This carriage slides 99 mm and pushes a clip onto a moulding through an arm on its top. Datum: the fixed bracket's face, midway between the shafts, at their height.

- Shafts: 11.96 mm, hardened, 36 mm to front and rear. Bushes 12 x 14 x 8 mm are to be used.
- At home the carriage clears the bracket by 1 mm.
- A fixed block stands 139 mm from the datum. Round the rear shaft it has a pocket 22 mm wide and 13 mm deep.
- Cylinder coupling on the axis: head 24 mm, 7 mm thick, neck 18 mm. Its front face is at 31 mm when home. Behind the neck, from 8 to 13 mm, an M10 locknut of 16 mm across flats moves with it. It needs 1 mm of side float. A plate of 50 x 28 x 6 mm, on M4 screws 38 mm apart, closes it in.
- Arm: seat 59 mm up; M6 screws 16 mm apart and 6 mm dowels 42 mm apart, in a line at 13 mm.
- Front edge: takes an M4 x 6 button screw, at 29 mm and 21 mm up.
- Cylinder 483 N; at least 250 N must reach the clip, 74 mm up.
- Tabletop 50 mm down. 10 a year.

The clip's force acts 74 mm above the shafts, so the bushes must be far apart or friction eats the thrust. The block leaves 39 mm, so the body is 35 mm thick. Bushes inside that would be 26 mm apart and, at a friction of 0.15, leave 260 N, with almost no margin.

So a 20 mm boss on the rear shaft makes the guide 50 mm long and runs into the block's pocket. Its two bushes are 41 mm apart and 313 N reaches the clip. Each carries at most 483 x 74/41 = 872 N, about 9 MPa. The front shaft has one bush, which only stops the carriage turning.

The body is 104 mm wide and 89 mm high, milled from 6061-T6 and anodised black. Both bush seats are bored through in one set-up. A 26 mm pocket, 7.2 mm deep, gives the coupling's head its 1 mm of float. The hole behind it is 21 mm because the locknut, up to 18.48 mm across corners, moves inside it: the nut has 1.26 mm. A 20 mm hole would be enough for the neck, but would leave the nut only 0.76 mm. The arm's dowel holes are 0.02 mm under size, so the dowels stay in the carriage. The front edge has an M4 thread.

CAD program (CadQuery, mm):

```python
"""Left carriage. x runs from its back, which at home is 1 mm in front of the brief's datum; y from midway between the shafts to the rear; z from the tabletop, 50 mm below the datum."""

import cadquery as cq

PITCH = {4: 0.7, 5: 0.8, 6: 1.0, 8: 1.25, 12: 1.75}  # ISO 261 coarse
LEAD_IN = 0.5  # chamfer at the mouth of every reamed or bored seat
REAM_STOCK, REAM_ROOM = 0.2, 1.5  # the drill under a reamer: smaller by, deeper by
DOWEL_GRIP = 0.02  # a dowel's tight side is reamed under size; its other side is H7
TAP_ROOM = 3  # pitches of core hole under a blind thread

SLIDE_Z = 50
SHAFT_Y = 36
COUPLING_POCKET_D, COUPLING_POCKET_H, COUPLING_HOLE_D = 26, 7.2, 21  # the hole has room for the side float of the locknut, 18.48 across corners
THRUST_L = 50
THRUST_W = 28
THRUST_R = 6
THRUST_SCREW = 19
THRUST_PLAY = 0.3
BRACKET_T = 18
CARRIAGE_X, CARRIAGE_W, CARRIAGE_Z, CARRIAGE_T = BRACKET_T + 1, 104, (20, 109), 35
BUSH_SEAT_D = 14
GUIDE_L = 50
BOSS_D = 20
CARRIAGE_SCREW = (28, 71)  # x, z of the screw in the left carriage's front edge
THRUST_X = 49  # the coupling's front face at home; like CARRIAGE_X, it counts from the bracket's back, 18 behind the datum
ARM_FIXING_X, ARM_SCREW_Y, ARM_DOWEL_Y = 12, 8, 21


def both(half):
    return -half, half


def tapped(d, deep):
    """Sizes of a blind thread for cboreHole. Threads are plain, at the major diameter."""
    core = round(d - PITCH[d] + 0.001, 1)
    return core, d, deep, deep + TAP_ROOM * PITCH[d]


THRUST_FLOOR = THRUST_X - CARRIAGE_X  # from the carriage's back

recess = (
    cq.Workplane("YZ", origin=(THRUST_FLOOR, 0, SLIDE_Z))
    .rect(THRUST_L + THRUST_PLAY, THRUST_W + THRUST_PLAY)
    .extrude(CARRIAGE_T - THRUST_FLOOR)
    .edges("|X")
    .fillet(THRUST_R)
)
boss = (
    cq.Workplane("YZ", origin=(CARRIAGE_T, SHAFT_Y, SLIDE_Z))
    .circle(BOSS_D / 2)
    .extrude(GUIDE_L - CARRIAGE_T)
)
piece = (
    cq.Workplane("XY", origin=(0, -CARRIAGE_W / 2, CARRIAGE_Z[0]))
    .box(CARRIAGE_T, CARRIAGE_W, CARRIAGE_Z[1] - CARRIAGE_Z[0], centered=False)
    .union(boss)
    .cut(recess)
)

# screw in the front edge
piece = (
    piece.copyWorkplane(cq.Workplane("XZ", origin=(CARRIAGE_SCREW[0], -CARRIAGE_W / 2, CARRIAGE_SCREW[1])))
    .pushPoints([(0, 0)])
    .cboreHole(*tapped(4, 8))
)

# bush seats, bored from the back
piece = (
    piece.copyWorkplane(cq.Workplane("ZY", origin=(0, 0, SLIDE_Z)))
    .pushPoints([(0, y) for y in both(SHAFT_Y)])
    .cskHole(BUSH_SEAT_D, BUSH_SEAT_D + 2 * LEAD_IN, 90)
)

# coupling pocket and thrust screws, from the floor of the recess
piece = (
    piece.copyWorkplane(cq.Workplane("YZ", origin=(THRUST_FLOOR, 0, SLIDE_Z)))
    .pushPoints([(0, 0)])
    .cboreHole(COUPLING_HOLE_D, COUPLING_POCKET_D, COUPLING_POCKET_H)
    .pushPoints([(y, 0) for y in both(THRUST_SCREW)])
    .cboreHole(*tapped(4, 12))
)

# arm screws and dowels, from the top
dowel_d = 6 - DOWEL_GRIP
dowels = [(0, y) for y in both(ARM_DOWEL_Y)]
piece = (
    piece.copyWorkplane(cq.Workplane("XY", origin=(ARM_FIXING_X, 0, CARRIAGE_Z[1])))
    .pushPoints([(0, y) for y in both(ARM_SCREW_Y)])
    .cboreHole(*tapped(6, 14))
    .pushPoints(dowels)
    .cskHole(dowel_d, dowel_d + 2 * LEAD_IN, 90, 12)
    .pushPoints(dowels)
    .hole(round(dowel_d - REAM_STOCK, 1), 12 + REAM_ROOM)
)

result = piece
```
